At each end of a toy's crankshaft a crank swings one leg through a link. The same piece must serve both ends, 200,000 a year.

Distances run outward from the gear case's outer face.
- Shaft: steel hexagon, 3 mm across flats, ending at +1.75 mm. Over its last 2 mm it is cut to a flat 0.4 mm above the axis. The flat faces the way the crank pin must point, along a corner of the hexagon.
- Case: a greased 7.55 mm bore from −4 to 0 mm, which is the shaft's bearing. A clip on the shaft stands at −5.4 mm.
- Link: nylon, 4.25 mm eye, from +3.2 to +5.9 mm. Throw 5 mm.
- Cover: inner face at +6.5 mm.
- Load: 0.16 N m, all of it possibly at one end. That is 32 N at the pin, or up to about 90 N if the leg is held with the crank 30 degrees from dead centre.
- Speed: up to 98 rpm.
- It must be impossible to fit out of phase.

One moulding does three jobs: bearing journal, arm and crank pin. Acetal slides well in the greased case and against the nylon link.

The journal is 7.4 mm across and reaches to −4.9 mm, past the full length of the bore and short of the clip. Inside it a blind hexagon, 2.96 mm across flats and 6.65 mm deep, grips the shaft. The shaft bottoms on a 1.2 mm floor, which sets the depth. The last 1.9 mm of the socket is filled on the pin's side to match the shaft's flat, so the crank goes home one way only.

The arm is 2.7 mm thick. The pin is 4 mm across with a 1.4 mm core to keep its wall even. At 32 N, acting about 1.5 mm from its root, the pin sees roughly 8 MPa, and about 22 MPa in the 90 N case. Still nearer dead centre the force climbs further, which is to be tested. A low pad round its foot keeps the link off the arm.

The part in CadQuery (millimetres):

```python
"""Crank. The shaft bottoms in a blind hexagon, whose floor has the shaft's step.

z points outward from the arm's inner face, which stands 0.25 mm outside the gear case's outer face.
CASE_HALF and JOURNAL_FROM are distances from the toy's middle.
"""

import math
import cadquery as cq

PLAY = 0.1
GRIP = 0.04
LEAD_IN = 0.4                                    # chamfer at the mouth of a bore
CASE_HALF = 19
SHAFT_AF, SHAFT_LONG, JOURNAL_D, JOURNAL_FROM = 3, 41.5, 7.4, 14.1
SHAFT_STEP = (0.4, 2)                            # height over the axis and length of the step at each end: a crank goes home one way only
CRANK_R = 5
LINK_PIN = 4
LINK_EYE = 7
ARM_THICK = 2.7
RUN = 0.25


def peg(centre, d, tip, root):
    """A peg with a lead-in at its tip."""
    lead = math.copysign(0.4, root - tip)
    return (
        cq.Workplane("XZ", origin=(*centre, 0))
        .polyline([(0, tip), (d / 2 - 0.3, tip), (d / 2, tip + lead), (d / 2, root), (0, root)])
        .close()
        .revolve(360, (0, 0, 0), (0, 1, 0))
    )


ARM_FROM = CASE_HALF + RUN


def arm(hub_d, long):
    """A lever with a hub at its origin and the link's pin at its end."""
    lever = cq.Workplane("XY").circle(hub_d / 2).extrude(ARM_THICK)
    eye = cq.Workplane("XY").center(long / 2, 0).slot2D(long + LINK_EYE, LINK_EYE).extrude(ARM_THICK)
    boss = cq.Workplane("XY", origin=(long, 0, ARM_THICK)).circle((LINK_PIN + 1.6) / 2).extrude(RUN - PLAY)
    bore = cq.Workplane("XY", origin=(long, 0, ARM_THICK - 1)).circle(1.4 / 2).extrude(9 - (ARM_THICK - 1))
    return (
        lever.union(eye)
        .union(boss)
        .union(peg((long, 0), LINK_PIN, 2 * ARM_THICK + RUN + 0.3, ARM_THICK))
        .cut(bore)
    )


tip, floor, (high, long) = JOURNAL_FROM - ARM_FROM, SHAFT_LONG / 2 - ARM_FROM, SHAFT_STEP

step = cq.Workplane("XY", origin=(high + PLAY, 0, floor - long + PLAY)).box(
    SHAFT_AF - high - PLAY, 2 * SHAFT_AF, long - PLAY, centered=(False, True, False)
)
socket = (
    cq.Workplane("XY", origin=(0, 0, tip))
    .polygon(6, 2 * (SHAFT_AF - GRIP) / math.sqrt(3))
    .extrude(floor - tip)
    .cut(step)
)

lead = 2 * LEAD_IN + PLAY
mouth_r = SHAFT_AF / 2 - PLAY
lead_in = cq.Workplane(obj=cq.Solid.makeCone(mouth_r + lead, mouth_r, lead, cq.Vector(0, 0, tip), cq.Vector(0, 0, 1)))

crank = (
    arm(JOURNAL_D + 2, CRANK_R)
    .union(peg((0, 0), JOURNAL_D, tip, 0))
    .cut(socket)
    .cut(lead_in)
)

result = crank
```
